We need the cap that lets a thumb reach the power switch through a drone's roof. The switch sits on a circuit board below. Its round plunger is 3.5 mm across with a 0.15 mm chamfer, its top is at z 51.2, and it travels 0.25 mm at 3.5 N. The top of the switch's housing, round the plunger, is at z 49.7. The roof's opening is centred over the plunger and measures 13.8 x 6.9 mm with 2.65 mm corners. The roof's inner seat round it is at z 54.4, and its outer face there at about z 56.5. At the seat a 45° lead-in widens the opening to 14.5 x 7.6 mm.

The button must stay in when the drone is turned over, must never hold the switch down, and must not jam when pressed off-centre. It goes on to the switch before the roof is lowered over it. It must match the painted roof. Dry outdoor use; 30,000 a year.

The cap needs to float between plunger and roof, so it takes its place from the switch and only its limits from the opening. It is moulded in ABS, parted under its flange, and painted like the roof.

A hollow stem comes down over the plunger's top 1 mm; the bore is 3.44 mm for a 3.5 mm plunger, with a lead-in. Between the lead-in and the plunger's chamfer about 0.55 mm grips. At full travel the stem's end is still 0.25 mm above the switch's housing. The cap rises to z 57.5, about 1 mm proud of the roof, with a dish 0.2 mm deep for the thumb.

Round its foot runs a flange of 15.3 x 8.4 mm, which reaches 0.75 mm past the opening and keeps the button in; beyond the opening's lead-in, 0.4 mm of that lies under the flat seat. The flange's top is at z 54.0, 0.4 mm below the roof's seat, so the roof cannot press the switch. Sides with 1° of draft leave about 0.15 mm to the opening where its lead-in ends, and more above and below. The top is 1 to 1.2 mm thick over a hollow.

The model, in CadQuery:

```python
"""Power button. Heights are the brief's z; the plunger's axis stands at x 0, y 7.5."""

import math
import cadquery as cq

BOSS_DRAFT = 0.6
BOARD_Z = 45.2
BOARD_T = 1
BUTTON_Y, BUTTON_SIZE, BUTTON_TOP, BUTTON_SEAT = 7.5, (13.5, 6.6), 57.5, 54.4
BUTTON_FLANGE = BUTTON_SEAT - 1.4, BUTTON_SEAT - 0.4  # the roof never holds the switch down
SWITCH_H = 5
PLUNGER_D = 3.5
PLUNGER_GRIP = 1
BOARD_TOP = BOARD_Z + BOARD_T


def tan(degrees):
    return math.tan(math.radians(degrees))


def peg(d, root, tip, draft=BOSS_DRAFT):
    """A round boss, or the pin that forms a hole, along z from root to tip; d is its diameter at the tip."""
    h = abs(tip - root)
    base, way = cq.Vector(0, BUTTON_Y, root), cq.Vector(0, 0, math.copysign(1, tip - root))
    return cq.Solid.makeCone(d / 2 + h * tan(draft), d / 2, h, base, way)


def pad(length, width, root, tip, r, draft=0):
    """A rectangular block or pocket along z from root to tip, with its sizes at the tip and corners of radius r."""
    grow = abs(tip - root) * tan(draft)
    outline = cq.Sketch().rect(length + 2 * grow, width + 2 * grow).vertices().fillet(r + grow)
    return cq.Workplane("XY", origin=(0, BUTTON_Y, root)).placeSketch(outline).extrude(tip - root, taper=draft)


def countersink(d, mouth, depth):
    """The lead-in of a bore that runs up from mouth."""
    return peg(d - 0.2, mouth - 0.1, mouth + depth + 0.1, 45)


def button_pad(grow, root, tip, draft=0):
    return pad(BUTTON_SIZE[0] + 2 * grow, BUTTON_SIZE[1] + 2 * grow, root, tip, 2.5 + grow, draft)


under, flange = BUTTON_FLANGE
button = (
    button_pad(-0.05, flange, BUTTON_TOP, 1)
    .faces(">Z").edges().fillet(0.6)
    .union(button_pad(0.9, under, flange))
    .cut(button_pad(-1.1, under, BUTTON_TOP - 1.2, 1))
)

# Its hollow stem is pressed over the switch's plunger
seat = BOARD_TOP + SWITCH_H
mouth = seat - PLUNGER_GRIP
bore = cq.Workplane("XY", origin=(0, BUTTON_Y, mouth)).circle((PLUNGER_D - 0.06) / 2).extrude(PLUNGER_GRIP)
button = (
    button.union(cq.Workplane(obj=peg(PLUNGER_D + 1.9, BUTTON_TOP - 1, mouth)))
    .cut(bore)
    .cut(cq.Workplane(obj=countersink(PLUNGER_D, mouth, 0.3)))
    .cut(cq.Workplane(obj=peg(PLUNGER_D - 1, seat, BUTTON_TOP - 1.4)))
    .cut(pad(8.5, 3, BUTTON_TOP - 0.2, BUTTON_TOP + 1, 1.4))
)

result = button
```
